- Bearing at each end of a suspension arm's pivot tube.
- Tube: steel, 25 outside, reamed to 20 for a depth of 24 from its end.
- Pin through it: ground stainless steel, 16 diameter, standing still.
- Between the tube's end and the fork's cheek there is 2.8 of room.
- Motion: up to 12 degrees each way, at every bump.
- Worst load: 3 kN across the pin and 1 kN along it.
- Splash water, grit, -20 to +35 °C, no lubrication.
- Ten to a vehicle, 1,000 a year; the operator replaces worn ones.

Dry running on a smooth pin, in water, suits acetal: it needs no grease and swells little. Even the worst load is mild, 3,000 N / (16 × 23.6 mm) = 7.9 MPa.

One flanged piece takes both directions. The sleeve is 22 long, so it doesn't bottom in the 24 deep bore. It is 20.1 across and holds in the tube by its press fit. The bore is 16.2 as turned, because pressing closes it slightly and it must still turn freely on the pin.

The flange is 2.6 thick, which leaves 0.2 to the cheek. At 26 across it covers the tube's 25 end, so steel never rubs on the cheek.

A thousand simple round pieces a year come straight off bar on a lathe, without a mould. Chamfers of 0.5 start the bush in the tube and the pin in the bush.

The model, in OpenSCAD:

```openscad
// Bush.

$fn = 96;

LEAD_IN = 0.5;
PIVOT_TUBE_D = 25;
BUSH_D = 20;
BUSH_FLANGE = 2.6;
BUSH_L = 22;
PIN_D = 16;

shaft_r = (BUSH_D + 0.1) / 2;
flange_r = (PIVOT_TUBE_D + 1) / 2;
bore_r = (PIN_D + 0.2) / 2;

// The (radius, z) profile, with a lead-in on each free corner.
rotate_extrude()
    polygon([
        // shaft
        [shaft_r - LEAD_IN, -BUSH_L],
        [shaft_r, -BUSH_L + LEAD_IN],
        [shaft_r, 0],
        // flange
        [flange_r - LEAD_IN, 0],
        [flange_r, LEAD_IN],
        [flange_r, BUSH_FLANGE - LEAD_IN],
        [flange_r - LEAD_IN, BUSH_FLANGE],
        // bore
        [bore_r + LEAD_IN, BUSH_FLANGE],
        [bore_r, BUSH_FLANGE - LEAD_IN],
        [bore_r, -BUSH_L + LEAD_IN],
        [bore_r + LEAD_IN, -BUSH_L]
    ]);
```
